- One of the ribs that hold a drone's outer wing to shape and pass air load from skins to spar.
- Section here: NACA four-digit, 307 mm chord, 45 mm deep, 4% camber. The skins are 0.75 mm thick, inside that outline.
- Datum: the section's nose, on the chord line.
- Spar: a 30 mm tube, 98.6 mm back and 10 mm up, bonded.
- A leading-edge strip reaches 11 mm back. Foam liners start at 12 mm and must run past unbroken to 21.5 mm; behind that they are slotted for the rib.
- A servo lead, 2.5 mm thick, passes 168 mm back and 6 mm up.
- Load: 53 N of lift from its share of the wing at 3 g.
- Two per aircraft, 120 a year; every gram counts.

With 53 N to carry, this rib is sized by handling and by its glued edge, not by strength. Birch plywood 3 mm thick gives an edge wide enough to bond to both skins, takes glue well, and is laser-cut without tooling.

The outline follows the inside of the skins, less a 0.1 mm glue line. The nose is cut back to 22 mm, so the strip and the liners run past in one piece. The tail stops at 92% of the chord, where about 9 mm is left between the skins.

The spar's hole is 30.1 mm, for a bonded fit. At its lowest point 5 mm of wood remains under it. Two rounded windows take out weight, one ahead of the spar, about 50 x 25 mm, and one behind, about 102 x 17. Each stays 6 mm from the spar's hole. The rear window also lets the servo's lead through, so it needs no hole of its own.

The model, in CadQuery:

```python
"""Wing rib B. y runs aft from the leading edge at the wing's root, which lies 16.4 mm ahead of this section's nose; z runs up from the chord line."""

import math
import cadquery as cq

BOND = 0.1
PLY = 3
SKIN = 0.75
CHORD, DEPTH, TIP_CHORD, TIP_DEPTH, TIP_SWEEP, CAMBER = 340, 51, 190, 24, 75, 0.04
BOOM_X = 695
SADDLE_W = 50
TIP_X = 1850
ROOT_X = BOOM_X + SADDLE_W / 2
SPAR_Y = 115
SPAR_Z = 10
JOINER_D = 30
RIB_NOSE = 22
FLAP_EDGE = 1.2


def cos(degrees):
    return math.cos(math.radians(degrees))


def wing_at(x):
    f = (x - ROOT_X) / (TIP_X - ROOT_X)
    return TIP_SWEEP * f, CHORD + (TIP_CHORD - CHORD) * f, DEPTH + (TIP_DEPTH - DEPTH) * f, CAMBER


def foil(u, chord, depth, camber, side):
    """A point of a NACA four-digit section at u of its chord; the trailing edge is 2.4 thick."""
    half = 5 * depth * (0.2969 * math.sqrt(u) - 0.126 * u - 0.3516 * u ** 2 + 0.2843 * u ** 3 - 0.1036 * u ** 4)
    line = camber * chord * ((0.8 * u - u * u) / 0.16 if u < 0.4 else (0.2 + 0.8 * u - u * u) / 0.36)
    return cq.Vector(chord * u, line + side * (half + FLAP_EDGE * u))


def foil_height(section, y, side, inset=SKIN + BOND):
    """How high the inside of the upper (1) or lower (-1) skin lies at y."""
    nose, *shape = section
    a, b = (foil((y + step - nose) / shape[0], *shape, side).y for step in (-0.5, 0.5))
    return (a + b) / 2 - side * inset * math.hypot(1, b - a)


def foil_side(section, side, inset, end, count=16):
    """The upper or lower line of a section, from the nose to that share of the chord."""
    nose, *shape = section
    points = [(nose + inset, 0)]
    for k in range(1, count + 1):
        u = end * (1 - cos(90 * k / count))
        along = (foil(u + 1e-5, *shape, side) - foil(u - 1e-5, *shape, side)).normalized()
        p = foil(u, *shape, side) + cq.Vector(along.y, -along.x) * (side * inset)
        points.append((nose + p.x, p.y))
    points[-1] = (nose + shape[0] * end, points[-1][1])
    return points


def lightening(rib, section, y0, y1, margin=5):
    """A window in the rib that is being drawn."""
    top = min(foil_height(section, y, 1) for y in (y0 + 6, y1 - 6)) - margin
    bottom = max(foil_height(section, y, -1) for y in (y0 + 6, y1 - 6)) + margin
    return rib.moveTo((y0 + y1) / 2, (top + bottom) / 2).slot2D(y1 - y0, top - bottom)


x = 965
section = wing_at(x + PLY / 2)
nose, chord = section[:2]
upper, lower = (foil_side(section, side, SKIN + BOND, 0.92) for side in (1, -1))
outline = lower[:0:-1] + upper

rib = (
    cq.Workplane("YZ")
    .spline(outline, parameters=list(range(len(outline))))
    .close()
    .moveTo(SPAR_Y, SPAR_Z)
    .circle((JOINER_D + BOND) / 2)
)
rib = lightening(rib, section, nose + RIB_NOSE + 6, SPAR_Y - 21)
rib = lightening(rib, section, SPAR_Y + 21, nose + 0.72 * chord)
rib = rib.extrude(PLY / 2)

# An inner rib's nose is cut back, so that the nose strip and the liners run past it.
rib = rib.cut(cq.Workplane("XY", origin=(0, nose, 0)).box(2 * PLY, 2 * RIB_NOSE, 2 * DEPTH))

result = rib.mirror("YZ", union=True)
```
